This is the top of a robot's work table, on a frame of 60 mm tube, 1,710 × 870 mm outside. The robot's axis is the datum, 213 mm from the right end and 178 from the back. Its round foot, 230 mm across, passes through to the frame and must not touch. More tubes run front to back, centred 183 and 828 mm left of the axis.

Thirty steel blanks of 7.4 kg stand left of the robot, in six columns from 390 to 1,265 mm, and may not make the top sag more than 1.5 mm. A plate that spaces them is held by M5 screws at four corners, 985 × 630 mm apart, centred 828 left and 285 forward. A pendant holder has four M5 screws, 160 × 220 mm apart, 182 left and 398 forward. An M16 × 1.5 socket goes 62 left and 175 forward. Two small plates, 176 right and centred 205 and 355 forward, each have two M4 screws 92 mm apart; a 20 mm switch with a 27 mm nut passes through 337 forward. Side walls fold over the edges with a 2 mm inside radius. Twelve M6 screws go down through them and the top into the front and back tubes, 30 mm in from the frame's outside and 250, 745 and 775 mm to either side of its middle. Coolant must drain at the front left, through an M16 × 1.5 fitting. 500 a year.

Sag decides the thickness. The widest bay between tubes is 585 mm and carries 15 blanks, 111 kg. As a simple strip between the tubes' flat tops, a 6 mm steel plate sags about 1.3 mm with its own weight, and support on all four sides makes it less. Stiffness falls with the cube of thickness, so a much thinner sheet would miss the 1.5 mm.

It is a flat laser-cut plate of S235, 1,704 × 864 mm. This keeps it 3 mm inside the frame all round, clear of the side walls' bends. The robot's foot gets a 236 mm hole, so 3 mm of air keeps its forces out of the deck; sealant can fill it.

At 6 mm the plate also holds threads, so grid, pendant holder, small plates, socket and drain need no nuts below. A 32 mm hole clears the switch and its nut. The drain sits 1,368 mm left and 560 forward. The plate has no fall of its own, so on a level frame coolant would stand up to 1.3 mm deep where the blanks make it sag. The frame's designer is therefore asked for a fall of 10 mm per metre to the left and to the front, steeper than the sag's 7, so that every bay drains. Between legs 1,650 × 810 mm apart, that sets the front left foot 25 mm lower than the back right one. M16 levelling feet with 80 mm of thread can do this, but their bases must swivel by 1°. The robot's control must be given that tilt. Only the corner past the drain keeps a puddle, about 1 mm deep. Twelve 8 mm holes along front and back let screws pass into the frame.

CAD program (build123d, mm):

```python
"""Deck."""

from build123d import *

DECK_THICK = 6
FRAME_RIGHT, FRAME_BACK, FRAME_LONG, FRAME_WIDE = 213, 178, 1710, 870
TUBE = 60
DECK_HOLE = 236
DRAIN_AT = (-1368, -560)  # at the low corner, once the frame's feet are set to give the flat plate its fall
PANEL = 2
RIM_SCREWS = (-775, -745, -250, 250, 745, 775)
GRID_FIRST = (-390, -25)
GRID_PITCH = (175, 130)
GRID_COUNT = (6, 5)
GRID_EDGE = 70
STAND_AT = (-182, -398)
STAND_SCREWS = (160, 220)
PENDANT_SOCKET = (-62, -175)
DECK_PORT = 16
RIM_PLATE_X = 176
RIM_PLATES_Y = (-205, -355)
RIM_PLATE_HOLES = 92
KNOB_HOLE = 22
CUT = Mode.SUBTRACT


def corners_of(across, along, z=0):
    return [(x * across / 2, y * along / 2, z) for x in (-1, 1) for y in (-1, 1)]


MIDDLE = (FRAME_RIGHT - FRAME_LONG / 2, FRAME_BACK - FRAME_WIDE / 2)
RAILS_APART = FRAME_WIDE - TUBE
KNOB_AT = (RIM_PLATE_X, RIM_PLATES_Y[1] + 18)


def rectangle(long, wide, r, at=(0, 0)):
    with BuildSketch() as outline:
        with Locations(at):
            RectangleRounded(long, wide, r)
    return outline.sketch


def rim_screws(z=0, along=RIM_SCREWS):
    return [(MIDDLE[0] + x, MIDDLE[1] + side * RAILS_APART / 2, z) for side in (-1, 1) for x in along]


GRID_SPAN = tuple(pitch * (count - 1) for pitch, count in zip(GRID_PITCH, GRID_COUNT))
GRID_MIDDLE = tuple(first - span / 2 for first, span in zip(GRID_FIRST, GRID_SPAN))


def around(at, places):
    return [(at[0] + x, at[1] + y, z) for x, y, z in places]


def grid_screws(z=0):
    return around(GRID_MIDDLE, corners_of(*(span + 2 * GRID_EDGE - 30 for span in GRID_SPAN), z))


def rim_plate_screws(z=0):
    return [(RIM_PLATE_X, y + side * RIM_PLATE_HOLES / 2, z) for y in RIM_PLATES_Y for side in (-1, 1)]


def deck_threads():
    return {5: [*grid_screws(), *around(STAND_AT, corners_of(*STAND_SCREWS))], 4: rim_plate_screws()}


outline = rectangle(FRAME_LONG - 2 * PANEL - 2, FRAME_WIDE - 2 * PANEL - 2, 3, MIDDLE)
thick = DECK_THICK
holes = [([(0, 0)], DECK_HOLE), (rim_screws(), 8), ([PENDANT_SOCKET, DRAIN_AT], DECK_PORT), ([KNOB_AT], KNOB_HOLE + 10),
                  *((places, m) for m, places in deck_threads().items())]

with BuildPart() as flat:
    with BuildSketch():
        add(outline)
        for places, d in holes:
            with Locations(*(p[:2] for p in places)):
                Circle(d / 2, mode=CUT)
    extrude(amount=thick)

result = flat.part
```
